This wheel drives the middle one of three nested shafts in a robot's forearm. Sizes run along the shaft from the start of its ground pilot.

- Pilot: 39.98 mm from 0 to 6, then a step down
- Spline: involute, 20° pressure angle, module 1, 36 teeth, from 17 mm on; circlip groove for a 38 mm shaft at 26 mm
- Pinion: module 2, 34 teeth, from 9 to 27 mm, centres 95 mm; 0.16 mm backlash, half from this wheel
- An outer shaft with a 52 mm bore surrounds the first 8 mm and turns at another speed
- Another pinion, 58 mm across, is drawn past at 95 mm centres
- 38 N m peak, reversing, about 2,000 rpm, in grease
- Must run true after hardening
- 1,000 a year

A spline moves in the quench, so it can't be trusted to centre a gear. The two jobs are split. A 40 mm bore, ground after hardening, fits the pilot over 6 mm and centres the wheel. The spline only drives, and is broached 0.1 mm wider to allow for distortion.

The pilot bore sits in a hub 48 mm across, which turns inside the 52 mm shaft with 2 mm of air all round. The step in the bore rests on the shaft's step, and the circlip closes the other end.

Centres of 95 mm less 34 leave 61 teeth. The tips are 126 mm across and clear the passing pinion by 95 − 29 − 63 = 3 mm. The rim is a plain disc, 16 mm thick. Its peak tooth force is only 38 / 0.061 = 620 N, and carburised 16MnCr5 resists wear on both flanks.

CAD program (FreeCAD, mm):

```python
"""J5 wheel. Its z counts from the wrist's centre, so the shaft's ground pilot starts at z = 1061."""

import math
import FreeCAD as App
import Part
from FreeCAD import Vector

MOTOR_BACKLASH = 0.04  # a tooth is thinned by this many modules at the motors' spur pairs, whose centres are set by two pilots
WHEEL_TEETH = 61
WHEEL_W = 16
WHEEL_AT = 1071
WHEEL_HUB, WHEEL_PILOT, QUENCH_ROOM = 10, 6, 0.1
J5_SHOULDER = WHEEL_AT - WHEEL_HUB
J5_PILOT_END = J5_SHOULDER + WHEEL_PILOT
END = WHEEL_AT + WHEEL_W
EDGE = 0.5


def polar(radius, angle, z):
    return Vector(radius * math.cos(math.radians(angle)), radius * math.sin(math.radians(angle)), z)


def flank(module, teeth, radius, thinned):
    """Half the angle that a 20 degree involute tooth takes up at a radius."""
    pitch = module * teeth / 2
    base = pitch * math.cos(math.radians(20))
    roll = [math.tan(a) - a for a in (math.radians(20), math.acos(min(base / radius, 1)))]
    return math.degrees((math.pi / 2 - thinned) / teeth + roll[0] - roll[1])


def toothed(module, teeth, start, end, thinned):
    """A gear or spline, with teeth a little over their height."""
    root, tip = module * (teeth / 2 - 1.25), module * (teeth / 2 + 1.1)
    low = max(root + 0.1, module * teeth / 2 * math.cos(math.radians(20)))
    side = [(r, flank(module, teeth, r, thinned)) for r in (root, low, (low + tip) / 2, tip)]
    rim = []
    for k in range(teeth):
        up, down, following = ([polar(r, tooth * 360 / teeth + hand * a, start) for r, a in side]
                               for tooth, hand in ((k, -1), (k, 1), (k + 1, -1)))
        rim += [Part.LineSegment(up[0], up[1]).toShape(),
                Part.Arc(up[1], up[2], up[3]).toShape(),
                Part.LineSegment(up[3], down[3]).toShape(),
                Part.Arc(down[3], down[2], down[1]).toShape(),
                Part.LineSegment(down[1], down[0]).toShape(),
                Part.LineSegment(down[0], following[0]).toShape()]
    return Part.Face(Part.Wire(rim)).extrude(Vector(0, 0, end - start))


# (radius, z) corners, with every outside edge chamfered
section = [
    (24 - EDGE, J5_SHOULDER), (24, J5_SHOULDER + EDGE), (24, WHEEL_AT),
    (63 - EDGE, WHEEL_AT), (63, WHEEL_AT + EDGE), (63, END - EDGE), (63 - EDGE, END),
    (17 + EDGE, END), (17, END - EDGE), (17, J5_PILOT_END + EDGE), (17 + EDGE, J5_PILOT_END),
    (20, J5_PILOT_END), (20, J5_SHOULDER + EDGE), (20 + EDGE, J5_SHOULDER),
]
# drawn on the -x side, so that the seam falls in a gap between the teeth
corners = [Vector(-r, 0, z) for r, z in section]
blank = Part.Face(Part.makePolygon(corners + corners[:1])).revolve(Vector(0, 0, 0), Vector(0, 0, 1), 360)

spline = toothed(1, 36, J5_SHOULDER, END, -QUENCH_ROOM)
wheel = blank.cut(spline)

gear = toothed(2, WHEEL_TEETH, WHEEL_AT, END, MOTOR_BACKLASH)
gaps = Part.makeCylinder(64, WHEEL_W, Vector(0, 0, WHEEL_AT)).cut(gear)
wheel = wheel.cut(gaps)

result = wheel
Part.show(result)
```
